- Catch wheel of a parking brake on a robot joint's motor shaft, ahead of a 100:1 reducer.
- Datum: the shaft's axis and the top of a bronze disc, 61 mm across, on which the wheel lies.
- A hub 43.2 mm across passes through it. The hub's flange is 4.0 mm above the disc. Between them also go a wave spring, 51.6 x 43.5, which gives 380 N at 1.7 mm, and a shim of about 0.3.
- A 4 mm pin drops beside the wheel at 35.5 mm radius, with 2.5 mm of stroke, which ends level with the disc's top. Its solenoid's foot begins at 39.7 mm radius.
- The joint's weight asks 1.12 N m here. If the pin drops in motion, the wheel must slip between disc and spring at 1.8 to 2.2 N m.
- Greased. 60 a year.

The stack leaves 4.0 - 1.7 - 0.3 = 2.0 mm for the wheel. At that thickness the lifted pin clears it by 0.5 mm. Hard 301 spring steel resists the pin's blows and the rubbing, and is laser-cut flat, then tumbled so that no burr scores the bronze.

The bore of 43.5 runs freely on the hub. Greased, at a friction of 0.1, the two faces hold 380 x 0.1 x (0.0262 + 0.0238) = 1.9 N m, 1.7 times the load; the shim trims it.

A full disc of 32 mm radius covers the friction faces. Six spokes, 6 wide, reach to 38.5, past the pin and 1.2 short of the solenoid's foot. At 2.2 N m the pin presses with 62 N, which bends a spoke's root by only 62 x 3.5 / 12 = 18 MPa. Six leave wide gaps for the pin to drop into; the price is up to 60° of motor turn before it catches, if the pin first lands on a spoke: 0.6° at the joint.

The model, in build123d:

```python
"""Large brake star. A parking brake: the solenoid's pin drops between its spokes once the motor has stopped the joint. If the power fails in motion, it slips between bronze disc
and wave washer. These run greased: at a friction of 0.1 it holds 1.9 N m, 1.7 times the 1.12 N m that weight and payload ask
with no help from the reducer. The shim is picked on the bench for a slip at 1.8 to 2.2 N m, under the reducer's momentary 284 N m at the joint."""

import math
from types import SimpleNamespace
from build123d import *

SHOULDER_OFFSET = 137.8
CAP_SCREW_ANGLES = (50, 180, 310)
BOARD_T = 1.6
TALL_STANDOFF = 10
STAR_SPOKES = 6
ROTOR_BEARING_W = 7
ENCODER_H = 9.2
XT30 = (13, 5, 2.6)
MEGA_FIT = (18.5, 2.85, 7)
PICO_LOCK = (3, 1.5, 1)
JST_SH = (0, 1, 5)


def joint_sizes(**given):
    """A joint's sizes and the levels that follow from them: z along its axis toward the cap, from the axis of its side branch."""
    j = SimpleNamespace(**given)
    j.inner = j.r - j.wall
    j.skirt = j.gear_d / 2 + 0.25
    j.seat = j.gear_out - j.out
    j.ledge = j.seat + 3
    j.can = j.gear_body / 2 + 2
    j.input = j.gear_l - 1 - j.out
    j.gear_in = j.seat - j.input
    j.stack_z = j.input + 3
    j.bearing_z = j.stack_z + j.stack + j.winding + j.air
    j.can_top = j.bearing_z + ROTOR_BEARING_W + 1
    j.disc_z, j.star_z = j.can_top - 0.5, j.can_top + 0.5
    j.hub = j.wave[1] / 2 - 0.15
    j.stroke = j.star_t + 0.5
    j.groove_z = j.bearing_z + ROTOR_BEARING_W / 2
    j.reader_z = j.can_top + j.standoff
    j.board_z = j.reader_z + BOARD_T + TALL_STANDOFF
    j.funnel = 1.8 * j.strand
    j.tube_l = j.reader_z + ENCODER_H + j.out + j.neck
    j.dowel_angle = 180 / j.gear_n
    j.rim = Plane((0, 0, j.rim_z)).rotated((0, -j.rim_slant, 0))
    j.bosses = [(x := j.boss_at * math.cos(math.radians(a)), j.boss_at * math.sin(math.radians(a)), j.rim_z + x * math.tan(math.radians(j.rim_slant)) - 2) for a in CAP_SCREW_ANGLES]
    return j


LARGE = joint_sizes(
    name="Large", r=60, wall=4, out=63, branch=SHOULDER_OFFSET - 63, branch_r=58, blend=4, top=68, crown=6, rim_z=45.5, rim_slant=14,
    neck=12, neck_r=56.5, band=111.4, spigot=50, radial=12, radial_m=4, radial_l=12, boss_at=51.5, boss_r=4.2, cap_m=3,
    gear_d=115, gear_t=9, gear_pcd=102, gear_n=12, gear_m=4, gear_screw=20, gear_body=90, gear_depth=27.5, gear_out=21, gear_l=55.5,
    gear_bore=29, gear_shaft=35, out_d=76, out_pcd=57, out_screw=12, in_d=42, in_pcd=35.5, rated=67, peak=150,
    motor_d=85, stack=13, winding=5.5, gap_d=63, rotor_bore=51, motor_rim=2.2, poles=16, air=4, bearing=(50, 65), rotor_screw=40,
    star=(32, 38.5), star_t=2, pin_at=35.5, pin_d=4, armature_d=6, solenoid_d=16, pull=2.4, pin_spring=0.6, foot_angle=15,
    post_at=42, standoff=8, ring=(21, 27), wave=(51.6, 43.5, 0.8), wave_free=2.7, wave_force=380,
    tube=(25, 22), tube_bearing=32, board_hole=14, strand=2, lead=2, sleeve=8,
    plugs={"tube": (-30, 0, 0, XT30), "branch": (20, 18, 0, XT30), "motor": (16, -13, 270, MEGA_FIT), "tube bus": (26, 3, 0, JST_SH), "branch bus": (38, 3, 0, JST_SH),
           "brake": (-32, 23, 180, PICO_LOCK), "encoder": (-2, -38, 270, JST_SH)})
CUT = Mode.SUBTRACT
j = LARGE

root, tip = j.star
with BuildPart() as star:
    with BuildSketch():
        with PolarLocations(root, STAR_SPOKES):
            Rectangle(2 * (tip - root) + 2, 1.5 * j.pin_d)
        Circle(tip, mode=Mode.INTERSECT)
        Circle(root)
        Circle(j.hub + 0.15, mode=CUT)
    extrude(amount=j.star_t)

result = star.part
```
